Rain must stay out of the small lockers on a delivery robot. Each has an opening 228 mm wide and 199.2 high, and this seal lies behind its door; 80 are needed a year. Measured inward from the opening's edges, a flat plate gives a seat at least 14 mm wide at the lock side, top and bottom, and 38 at the hinge side. Two screw heads of the lock, 7.6 mm across and 2.2 high, stand on the plate 15 mm below the top edge and 19 to each side of the middle, and leave 11.2 mm free there. The door's flat inner face covers the plate from 4.5 mm at the lock side, 26 at the hinge side and 3 to 4 at top and bottom. Shut, it stands 5.5 mm off the plate. The seal may push back with no more than 20 N, as the door is slammed by hand.

A closed ring has no joint to leak, so it is laser cut in one piece from soft EPDM foam sheet and bonded to the plate. The foam is 8 mm thick; the shut door squeezes it to 5.5, about 30%, which leaves some for doors that hang a little off.

The ring is 194 x 193.2 mm outside and 8 wide. It starts 5 mm from the lock edge, 29 from the hinge edge and 3 from top and bottom, so it stays on the plate everywhere and the door covers at least 7 of its 8 mm. At the top it ends only 0.2 mm above the lock's screw heads, so it mustn't be bonded any lower. At 3 kPa its 5,900 mm² push back with 18 N, just under the limit; a ring 10 mm wide would go over it. The outer corners have a radius of 10 and the inner ones 2, so the corners don't thin out.

CAD program (FreeCAD, mm):

```python
"""Small seal. Drawn about the middle of the opening, seen from outside: the hinge lies toward +x, y is up, and z = 0 is half way through the foam."""

import FreeCAD as App
import Part
from FreeCAD import Vector

SKIN = [(90, 469, 470, 702, 172, 62), (150, 483, 487, 743, 188, 114), (205, 491, 496, 779, 194, 152), (265, 495, 501, 804, 197, 180),
        (335, 496, 503, 824, 197, 192), (395, 492, 503, 822, 197, 192), (437, 487, 502, 809, 194, 194), (467, 481, 499, 778, 188, 202),
        (496, 469, 496, 732, 180, 212), (521, 443, 492, 690, 174, 216), (543, 407, 481, 651, 162, 202), (559, 376, 448, 621, 136, 174),
        (569, 345, 362, 594, 70, 130)]
TRIM = 2.6
DECK_GAP = 0.4
FRAME_TOP = SKIN[-1][0] + DECK_GAP
DECK_Z = FRAME_TOP + TRIM
LOCKER_L = 1230
LOCKER_Y = 8
ROOF_Z = 1066
WALL_T = 1.9
FLOOR_T = 4.76
BAR = 25.4
END_POST = 12.7
MID_POST = 31.75
MID_RAIL = 38.1
SMALL_BAY, MIDDLE_BAY = 228, 524
LOCKER_HALF = LOCKER_L / 2 - WALL_T
FRONT_Y, REAR_Y = LOCKER_Y - LOCKER_HALF, LOCKER_Y + LOCKER_HALF
LOCKER_FLOOR, CEILING = DECK_Z + FLOOR_T, ROOF_Z - WALL_T
BAY_Z = (LOCKER_FLOOR + BAR, CEILING - BAR)
BAY_H, BAY_MID = BAY_Z[1] - BAY_Z[0], sum(BAY_Z) / 2
SMALL_H = (BAY_H - MID_RAIL) / 2
MID_POST_Y = (FRONT_Y + END_POST + SMALL_BAY + MID_POST / 2, FRONT_Y + END_POST + SMALL_BAY + MIDDLE_BAY + 1.5 * MID_POST)
REAR_BAY = REAR_Y - END_POST - MID_POST_Y[1] - MID_POST / 2
SMALL_Y = FRONT_Y + END_POST + SMALL_BAY / 2
BAYS = {"upper": ("Small", SMALL_Y, BAY_Z[1] - SMALL_H / 2, SMALL_BAY, SMALL_H),  # door, middle in y and z, width, height
        "lower": ("Small", SMALL_Y, BAY_Z[0] + SMALL_H / 2, SMALL_BAY, SMALL_H),
        "middle": ("Middle", sum(MID_POST_Y) / 2, BAY_MID, MIDDLE_BAY, BAY_H),
        "rear": ("Rear", REAR_Y - END_POST - REAR_BAY / 2, BAY_MID, REAR_BAY, BAY_H)}
SEAL_W, SEAL_T, SEAL_IN = 8, 8, {"lock": 5, "hinge": 29, "rail": 3}  # from the edges of the opening
bay = "upper"


def rounded_box(width, height, radius):
    x = (SEAL_IN["lock"] - SEAL_IN["hinge"]) / 2
    box = Part.makeBox(width, height, SEAL_T, Vector(x - width / 2, -height / 2, -SEAL_T / 2))
    corners = [e for e in box.Edges if abs(e.CenterOfMass.z) < 0.001]
    return box.makeFillet(radius, corners)


width, height = BAYS[bay][3] - SEAL_IN["lock"] - SEAL_IN["hinge"], BAYS[bay][4] - 2 * SEAL_IN["rail"]
seal = rounded_box(width, height, SEAL_W + 2).cut(rounded_box(width - 2 * SEAL_W, height - 2 * SEAL_W, 2))

result = seal
Part.show(result)
```
